Design the upper shell of a small robot's fixed camera. It protects the lens module and should give the robot a recognisable face.
- Datum: centre of the housing's underside, front towards +y; sizes in mm.
- Lower shell: outline 34.5 × 46, rim at z = 17.5. Its front wall is cut down to z = 10.4, 10.2 wide there and 18.2 at the rim; this shell must fill the cut.
- Screws: two 2.2 × 9.5 tapping screws rise at (±12, −12) from seats at z = 10. Recesses of 5.3 diameter, with floors at z = 12, can locate the shells.
- Circuit board: upright, 29 wide, 1.6 thick, rear face at y = 11.1, top edge at z = 36.8, upper corners cut by 5 × 8. Only its lower end is held by the other shell.
- Lens: axis at z = 26, x = 0; front at y = 20.7, 9.5 diameter. The view must stay clear.
- Handled daily; 3,000 a year.

The board stands high only at the front, so the shell is a tall arch there and a low deck behind. The arch has a radius of about 17 mm round the lens axis and tops out near z = 43, clear of the board's cut corners. The deck stays at z = 23, with a raised spine 12 mm wide.

It is one ABS moulding with 1.8 mm walls. A solid spine would be 3.3 mm thick, and its top would show sink marks. It is therefore cored from below by a groove 8.4 mm wide and 1.5 mm deep, which leaves 1.8 mm there too. The lens looks through an 8.5 mm hole that opens by a bevel to about 10.2 mm at the outer face, which keeps the edge out of the view. The hole is smaller than the lens's front, so the lens cannot be pushed out through it.

Two ribs inside the arch have tapered notches. As the shell goes on, they catch the board's top edge, centre it and hold it down, so the board needs no screws. Bosses reach down to z = 12 into the lower shell's recesses and give each screw 7.5 mm of bite. A tongue fills the cut under the lens, but for a gap of 0.6 mm below it and 0.6 to 0.9 mm at each side, so that the shells close without binding.

CAD program (build123d, mm):

```python
"""Camera head."""

import math
from build123d import *

DRAFT, FIT_DRAFT = 1, 0.6
LEAD_IN = 0.6
PCB = 1.6
CAMERA = (34.5, 46)
CAMERA_CORNER = 2
CAMERA_WALL = 1.8
CAMERA_SEAM, CAMERA_DECK, CAMERA_SPINE, LENS_Z, HEAD_BACK = 17.5, 23, (12, 24.5), 26, 1.5
DIP_Z = 11
DIP_TOP = 17
DIP_FOOT = 9
FRONT_BEVEL, DECK_BEVEL, LENS_BEVEL = 2.2, 1, 0.8
LENS_D = 8.5
CAMERA_SCREWS, CAMERA_SEAT = [(x, -12) for x in (-12, 12)], 10
CAMERA_BOARD = (29, 35)
CAMERA_BOARD_Y = 11.1


def lean(height, draft=DRAFT):
    return abs(height) * math.tan(math.radians(draft))


def oblong(wide, deep, corner, z, at=(0, 0)):
    with BuildSketch(Plane.XY.offset(z)) as outline:
        with Locations(at):
            RectangleRounded(wide, deep, corner) if corner else Rectangle(wide, deep)
    return outline.sketch


def polygon(points, plane=Plane.XY):
    with BuildSketch(plane) as outline:
        with BuildLine():
            Polyline(*points, close=True)
        make_face()
    return outline.sketch


def both_sides(half):
    """An outline that is symmetric in its first coordinate."""
    return [*half, *((-u, v) for u, v in reversed(half))]


def pad(wide, deep, corner, z0, z1, at=(0, 0), draft=DRAFT, mode=Mode.ADD):
    """A block or pocket that has its size at z0 and narrows by the draft toward z1."""
    k = lean(z1 - z0, draft)
    ends = [oblong(wide, deep, corner, z0, at), oblong(wide - 2 * k, deep - 2 * k, corner and max(corner - k, 0.2), z1, at)]
    return loft(ends, ruled=True, mode=mode) if draft else extrude(ends[0], z1 - z0, dir=(0, 0, 1), mode=mode)


def pegs(d, z0, z1, places=((0, 0),), draft=DRAFT, mode=Mode.ADD):
    """Bosses or holes of diameter d at z0, which narrow by the draft toward z1."""
    far, high = d / 2 - lean(z1 - z0, draft), abs(z1 - z0)
    with Locations(*[(x, y, (z0 + z1) / 2) for x, y in places]):
        return Cone(*((d / 2, far) if z1 > z0 else (far, d / 2)), high, mode=mode) if draft else Cylinder(d / 2, high, mode=mode)


def holes(d, z0, z1, places=((0, 0),), draft=0):
    return pegs(d, z0, z1, places, draft, Mode.SUBTRACT)


def pocket(wide, deep, corner, z0, z1, at=(0, 0), draft=DRAFT):
    return pad(wide, deep, corner, z0, z1, at, draft, Mode.SUBTRACT)


def row(count, pitch):
    return [(k - (count - 1) / 2) * pitch for k in range(count)]


def dip(play=0):
    """Where the camera's seam dips under the lens."""
    return polygon(both_sides([(DIP_FOOT / 2 + play, DIP_Z - play), (DIP_TOP / 2 + play, CAMERA_SEAM)]), Plane.XZ)


def camera_arch(inset):
    """The camera's head, or with an inset the room in it."""
    wide, long = (side - 2 * inset for side in CAMERA)
    front, back, radius = long / 2, HEAD_BACK + inset, wide / 2 - lean(LENS_Z - CAMERA_SEAM) - 0.05
    top = LENS_Z + radius
    k = lean(top - CAMERA_SEAM)
    with BuildPart() as arch:
        with BuildSketch(Plane.XZ):
            with BuildLine():
                Polyline((radius, LENS_Z), (wide / 2 - 0.05, CAMERA_SEAM), (0.05 - wide / 2, CAMERA_SEAM), (-radius, LENS_Z))
                ThreePointArc((-radius, LENS_Z), (0, top - lean(radius)), (radius, LENS_Z))
            make_face()
        extrude(amount=long, both=True)
        extrude(polygon([(back, CAMERA_SEAM), (front, CAMERA_SEAM), (front - k, top), (back + k, top)], Plane.YZ), wide, both=True, mode=Mode.INTERSECT)
        for end, finish, size in ((-1, chamfer, FRONT_BEVEL - inset * 0.6), (0, fillet, 0.8 - inset * 0.2)):
            finish([edge for edge in arch.faces().sort_by(Axis.Y)[end].edges() if edge.center().Z > CAMERA_SEAM + 1], size)
    return arch.part


wide, long = CAMERA
deck, deck_y = HEAD_BACK + 6 + long / 2, (HEAD_BACK + 6 - long / 2) / 2
with BuildPart() as head:
    add(camera_arch(0))
    with BuildPart() as back:
        pad(wide - 0.2, deck, CAMERA_CORNER, CAMERA_SEAM, CAMERA_DECK, (0, deck_y))
        chamfer(back.edges().group_by(Axis.Z)[-1], DECK_BEVEL)
    pad(CAMERA_SPINE[0], deck - 0.4, 0.6, CAMERA_DECK - DECK_BEVEL, CAMERA_SPINE[1], (0, deck_y))
    add(camera_arch(CAMERA_WALL), mode=Mode.SUBTRACT)
    pocket(wide - 2 * CAMERA_WALL - 0.2, deck - 2 * CAMERA_WALL + 1, 0.6, CAMERA_SEAM, CAMERA_DECK - CAMERA_WALL, (0, deck_y + 0.5))
    # A groove cores the spine from below, so that its top doesn't sink
    pocket(CAMERA_SPINE[0] - 2 * CAMERA_WALL, deck - 2 * CAMERA_WALL + 0.6, 0.6, CAMERA_DECK - CAMERA_WALL, CAMERA_SPINE[1] - CAMERA_WALL, (0, deck_y + 0.5))
    # The tongue that fills the dip
    k = lean(CAMERA_SEAM - DIP_Z)
    with BuildPart():
        extrude(dip(), long, dir=(0, 1, 0))
        front, back = long / 2, long / 2 - CAMERA_WALL
        extrude(polygon([(front, CAMERA_SEAM), (back, CAMERA_SEAM), (back + k, DIP_Z), (front - k, DIP_Z)], Plane.YZ), wide, both=True, mode=Mode.INTERSECT)
    with Locations(Plane.XZ.offset(-long / 2)), Locations((0, LENS_Z)):
        Cylinder(LENS_D / 2, 3 * CAMERA_WALL, mode=Mode.SUBTRACT)
        Cone(LENS_D / 2 + LENS_BEVEL + 1.4, LENS_D / 2 + LENS_BEVEL - 1, 2.4, mode=Mode.SUBTRACT)
    # Two ribs in the arch close on the board's top edge and hold it down in the lower shell
    top = CAMERA_WALL + CAMERA_BOARD[1]
    with BuildPart():
        for x in row(2, CAMERA_BOARD[0] / 2):
            pad(1.2, 2 * long, 0, LENS_Z + wide / 2, top - 3.5, (x, 0), FIT_DRAFT)
        add(camera_arch(CAMERA_WALL / 2), mode=Mode.INTERSECT)
        notch = both_sides([(PCB / 2, top), (PCB / 2 + lean(2.5), top - 2.5), (PCB / 2 + LEAD_IN, top - 3.5)])
        extrude(polygon([(CAMERA_BOARD_Y + PCB / 2 + y, z) for y, z in notch], Plane.YZ), wide, both=True, mode=Mode.SUBTRACT)
    # Screw bosses
    pegs(5.3, CAMERA_DECK - 1, CAMERA_SEAT + 2, CAMERA_SCREWS)
    holes(1.8, CAMERA_SEAT + 2, CAMERA_DECK - CAMERA_WALL, CAMERA_SCREWS, FIT_DRAFT)

result = head.part
```
